- Upper half of a toy drone's folding arm; a cover closes it below. 200,000 a year.
- Datum, mm: rotor axis, z up from the pod's underside, x outward, y toward the tail.
- Hinge at (−70, 4.3): body socket, bore 5.7, from z 11.75 up. Two 0.9 leads with a plug already fitted pass through it.
- Cover: meets at z 1, rising to 5.75 near the hinge; 1.4 screws at (0, ±9.8), (−35, 0). Its plug, z 5.75 to 7.75, ends 5.6 outward of the hinge and passes on the pivot's load.
- Motor: 7 × 20 can along x, face at −9, axis z 6.2; 1.3 W of heat, 3.2 mN m stalled.
- Gear wheel: radius 7, top z 9.6.
- Bearing cap: 13.0 flange, top z 15.9, under a 12.0 neck; pushes up with 0.4 N.
- Guard clip: enters the tip at z 7.6 to 9.4, 14 wide over two prongs, 1.5 apart to straddle the tip's rib.
- Knock: 10 N at the rotor.

The knock sets the hinge. 10 N × 70 mm, taken by two bearings about 6.3 mm apart, puts some 110 N on each. I expect that to come near the yield of ABS, so it needs a test.

- **Beam.** An ABS moulding with 1 mm walls, 11.4 mm wide and 12.5 mm high at the root, tapering outward. The screwed cover makes it a box.
- **Hinge.** The trunnion is 5.6 mm outside and 3.2 mm inside, which passes both leads. A 1.2 mm slit lets them in sideways with the plug on. A cross wall bears on the cover's plug.
- **Motor.** Two saddles locate the can. Ribs on the side walls stand 6.84 mm apart and pinch it against turning. Eight 1.9 mm holes above it let heat out.
- **Pod.** The cap enters from below and bears up against a lip, so thrust does not load its cement.

The guard slot lies across the draw and needs a slide. It breaks through the middle of the pod's wall, and the gear wheel behind it reaches 7.0, so it ends at x 7.3: the wall left on both sides stops the clip there, 0.3 mm clear. Ended at 6.9, it would let a clip pushed home reach 0.06 mm into the wheel and rub.

CAD program (CadQuery, mm):

```python
"""Front left arm."""

import math
import cadquery as cq

WALL = 1
DRAFT, RIB_DRAFT = 1.0, 0.6
GAP = 0.1
PILOT, DEPTH, BOSS = 1.1, 4.6, 3.0
REACH, OFFSET, HALF, TOP, NECK = 70, 4.3, (5.7, 5.2), (13.5, 12.6), (4.75, 11.7)
STEP, CREASE, RAMP, HOLES = (14.4, 18.2), 15.8, 13.5, (-2.1, 2.1)
CREASE_SKEW, KNUCKLE_R, FLARE, HEEL, ARM_EDGE = 30, 5, 11, -0.85, 0.5
TRUNNION_D = 5.6
TRUNNION_BORE = 3.2
TRUNNION_H = 1.8
SPIGOT = (5.6, 2)
LEAD_SLIT = (1.2, 100)
LEAD_WAY = 2.2
VENT_D, VENT_FIRST, VENT_PITCH, VENTS = 1.9, 13, 4.5, range(4)
POD_R, POD_SHOULDER, POD_RING, POD_TOP, POD_MOUTH, POD_LIP = 8.75, 13.7, 15.4, 17.5, 6, 15.9
POD_CROWN_R, POD_THROAT = 7.7, 6.6  # the upper ring, outside and inside
POD_BOSS_Y, POD_BOSS, POD_BOSS_STEP = 9.8, (4.2, 2.8), 7.5
POD_NOSE = (10, 1.3)  # the rib on its tip: out to x, width
GUARD_NOTCH = (7.3, 7.6, 9.4)  # from x, from z, to z: a rotor guard clips in here, and stops clear of the gear wheel
COVER_SCREW = (-35, 0)
MOTOR_D = 7
MOTOR_L = 20
MOTOR_X = -9
MOTOR_Z = 6.2
SADDLES = (-10.7, -24.2)
JAWS, JAW_GRIP = [-VENT_FIRST - (k + 0.5) * VENT_PITCH for k in (0, 1)], 0.08  # between the vents, ribs on the springy side walls grip the can against turning, so much a side


def sin(degrees):
    return math.sin(math.radians(degrees))


def cos(degrees):
    return math.cos(math.radians(degrees))


def tan(degrees):
    return math.tan(math.radians(degrees))


def around(x, y, width, length):
    return x - width / 2, x + width / 2, y - length / 2, y + length / 2


def rib(bounds, root, tip):
    """A rib that has these bounds (x0, x1, y0, y1) at its tip and grows toward its root."""
    x0, x1, y0, y1 = bounds
    growth = 2 * abs(root - tip) * tan(RIB_DRAFT)
    return (
        cq.Workplane("XY", origin=((x0 + x1) / 2, (y0 + y1) / 2, root))
        .rect(x1 - x0 + growth, y1 - y0 + growth)
        .extrude(tip - root, taper=RIB_DRAFT)
    )


def posts(places, root, tip, d):
    """Round posts, or the pins that core them, d across at the tip."""
    length = abs(root - tip)
    post = cq.Solid.makeCone(d / 2, d / 2 + length * tan(RIB_DRAFT), length,
                             cq.Vector(0, 0, 0), cq.Vector(0, 0, math.copysign(1, root - tip)))
    return (
        cq.Workplane("XY", origin=(0, 0, tip))
        .pushPoints(places)
        .eachpoint(lambda place: post.moved(place), combine=True)
    )


def pins(places, z0, z1, d):
    return cq.Workplane("XY", origin=(0, 0, z0)).pushPoints(places).circle(d / 2).extrude(z1 - z0)


def pilots(places, mouth, way):
    """Cored holes for tapping screws, up (1) or down (-1) from their mouths."""
    return posts(places, mouth, mouth + way * DEPTH, PILOT - DEPTH * tan(RIB_DRAFT))


def block(x0, x1, y0, y1, z0, z1):
    return cq.Workplane("XY", origin=(x0, y0, z0)).box(x1 - x0, y1 - y0, z1 - z0, centered=False)


def across(points, half=100):
    """A profile of (x, z), drawn out to both sides."""
    return cq.Workplane("XZ").polyline(points).close().extrude(half, both=True)


def turned(points):
    """A profile of (radius, z), revolved."""
    return cq.Workplane("XZ").polyline(points).close().revolve(360, (0, 0, 0), (0, 1, 0))


def arm_blank(inset=0, height=16):
    """The drafted beam before its top is shaped: it flares into the knuckle on the side that it folds to, and ends in a square heel."""
    root, tip = HALF
    hinge = cq.Vector(-REACH, OFFSET, 0)

    # The straight bar, from the heel to the pod
    slope = (root - tip) / (REACH - FLARE)
    bar = cq.Workplane("XY").polyline([
        (HEEL - REACH, -root), (FLARE - REACH, -root), (0, -tip), (0, tip),
        (HEEL - REACH, root + slope * (FLARE - HEEL)),
    ]).close()
    if inset:
        bar = bar.offset2D(-inset, "intersection")
    bar = bar.extrude(height, taper=DRAFT)

    # The round knuckle and the flare, trimmed by the flare's drafted side
    start = hinge + cq.Vector(cos(75), sin(75), 0) * KNUCKLE_R
    along = cq.Vector(FLARE - REACH, root, 0) - start
    out = cq.Vector(0, 0, 1).cross(along).normalized()
    corner = hinge + out * (KNUCKLE_R + 1)
    side = cq.Plane(start - out * inset, along, out * cos(DRAFT) + cq.Vector(0, 0, sin(DRAFT)))
    r = KNUCKLE_R - inset
    knuckle = cq.Workplane(obj=cq.Solid.makeCone(r, r - height * tan(DRAFT), height, hinge))
    flare = (
        cq.Workplane("XY")
        .polyline([(hinge.x, hinge.y), (corner.x, corner.y), (20 - REACH, 10), (20 - REACH, 0)])
        .close()
        .extrude(height)
    )
    knuckle = knuckle.union(flare).cut(cq.Workplane(side).rect(80, 80).extrude(20))
    return bar.union(knuckle)


def below_arm(lift=0):
    """All that lies under the arm's underside, which steps up to the neck, or so much higher."""
    start, end = (u - REACH for u in STEP)
    shift = lift * math.tan(math.atan2(NECK[0], end - start) / 2)
    return across([(-120, -40), (60, -40), (60, lift), (end + shift, lift), (start + shift, NECK[0] + lift), (-120, NECK[0] + lift)])


def beam(inset=0):
    """The beam's outside; with an inset, the room inside."""
    root, tip = (z - inset for z in TOP)
    crease, neck = CREASE - REACH, NECK[1] - inset
    way = cq.Vector(sin(CREASE_SKEW), cos(CREASE_SKEW), 0) * 40
    ramp = [(-120, neck), (crease - RAMP, neck), (crease + RAMP, 2 * root - neck), (crease + RAMP, 20), (-120, 20)]
    profile = cq.Wire.makePolygon([cq.Vector(x, 0, z) - way * 0.5 for x, z in ramp], close=True)
    body = (
        arm_blank(inset)
        .cut(across([(2 * crease, 2 * root - tip), (-crease, 2 * tip - root), (-crease, 20), (2 * crease, 20)]))
        .cut(cq.Workplane(obj=cq.Solid.extrudeLinear(cq.Face.makeFromWires(profile), way)))
    )
    if not inset:
        body = (
            body.edges()
            .filter(lambda edge: edge.Length() > REACH / 2 and edge.Center().z > NECK[1] - 2)
            .fillet(ARM_EDGE)
        )
    return body


def pod(inset=0):
    """The gear pod with its two rings; with an inset, the room inside and the mouth."""
    r = POD_R - inset
    shoulder = r - POD_SHOULDER * tan(DRAFT)
    if inset:
        return turned([(0, 0), (r, 0), (shoulder, POD_SHOULDER - 0.5), (shoulder - 0.3, POD_RING - 1.1), (POD_THROAT + 0.1, POD_RING - 0.8), (POD_THROAT, POD_LIP),
                       (POD_MOUTH, POD_LIP), (POD_MOUTH, POD_TOP), (0, POD_TOP)])
    return turned([(0, 0), (r, 0), (shoulder, POD_SHOULDER), (shoulder - 0.25, POD_SHOULDER + 0.15), (shoulder - 0.3, POD_RING - 0.3), (shoulder - 0.6, POD_RING),
                   (POD_CROWN_R, POD_RING), (POD_CROWN_R - 0.15, POD_TOP - 0.5), (POD_CROWN_R - 0.6, POD_TOP), (0, POD_TOP)])


POD_SCREWS = [(0, POD_BOSS_Y), (0, -POD_BOSS_Y)]


def vents(rows, places):
    return [(-VENT_FIRST - k * VENT_PITCH, y) for k in places for y in rows]


def motor_room():
    return cq.Workplane("YZ", origin=(MOTOR_X, 0, MOTOR_Z)).circle(MOTOR_D / 2).extrude(-MOTOR_L)


def lead_slit():
    """A motor's leads, with their plug on, are laid into the trunnion through it."""
    width, way = LEAD_SLIT
    slit = rib((0, KNUCKLE_R + 1, -width / 2, width / 2), NECK[0], NECK[1] + TRUNNION_H)
    return slit.rotate((0, 0, 0), (0, 0, 1), way).translate((-REACH, OFFSET, 0))


def guard_notch():
    x, low, high = GUARD_NOTCH
    return block(x, 12, -7, 7, low, high).cut(block(x, 12, -0.75, 0.75, low, high))


def arm_moulding():
    hinge, screw = [(-REACH, OFFSET)], [COVER_SCREW]
    inside = beam(WALL / 2)
    body = (
        beam()
        .union(pod())
        .union(posts(POD_SCREWS, 0, POD_BOSS_STEP, POD_BOSS[0]))
        .union(posts(POD_SCREWS, POD_BOSS_STEP, POD_SHOULDER - 0.5, POD_BOSS[1]).edges(">Z").fillet(ARM_EDGE))
        .union(rib((POD_R - 0.8, POD_NOSE[0], -POD_NOSE[1] / 2, POD_NOSE[1] / 2), 0, 12))
        .cut(beam(WALL))
        .cut(pod(WALL))
        .cut(below_arm(WALL))
        .cut(guard_notch())
        .cut(pins(vents(HOLES, VENTS), 9, 15, VENT_D))
    )
    # Hollow trunnion
    top = NECK[1] + TRUNNION_H
    trunnion = turned([(0, NECK[1]), (TRUNNION_D / 2, NECK[1]), (TRUNNION_D / 2, top - 0.3), (TRUNNION_D / 2 - 0.3, top), (0, top)])
    body = (
        body.union(trunnion.translate((-REACH, OFFSET, 0)))
        .cut(pins(hinge, NECK[1] - 2, top, TRUNNION_BORE))
        .cut(lead_slit())
    )
    # A cross wall, notched for the leads, that the cover's plug bears on
    x, foot = SPIGOT[0] + GAP + WALL / 2 - REACH, NECK[0] + WALL + GAP
    body = body.union(
        rib(around(x, 0, WALL, 24), 14, foot)
        .intersect(inside)
        .cut(rib(around(x, OFFSET - LEAD_WAY / 2, 3, LEAD_WAY), foot, foot + SPIGOT[1] + 1.5))
    )
    # Saddles, jaws and end stops of the motor, and screw bosses
    for x in SADDLES:
        body = body.union(rib(around(x, 0, WALL, 14), 14, MOTOR_Z + 0.5).intersect(inside).cut(motor_room()))
    for x in JAWS:
        jaw = rib((x - WALL / 2, x + WALL / 2, MOTOR_D / 2 - JAW_GRIP, 7), 14, MOTOR_Z - 1).intersect(inside)
        other = rib((x - WALL / 2, x + WALL / 2, -7, JAW_GRIP - MOTOR_D / 2), 14, MOTOR_Z - 1).intersect(inside)
        body = body.union(jaw).union(other)
    for x in (MOTOR_X + GAP + WALL / 2, MOTOR_X - MOTOR_L - 2 * GAP - WALL / 2):
        body = body.union(rib(around(x, 0, WALL, 14), 14, MOTOR_Z + 2.5).intersect(inside))
    return (
        body.union(posts(screw, 14, WALL, BOSS).intersect(inside))
        .cut(pilots([*screw, *POD_SCREWS], WALL, 1))
    )


result = arm_moulding()
```
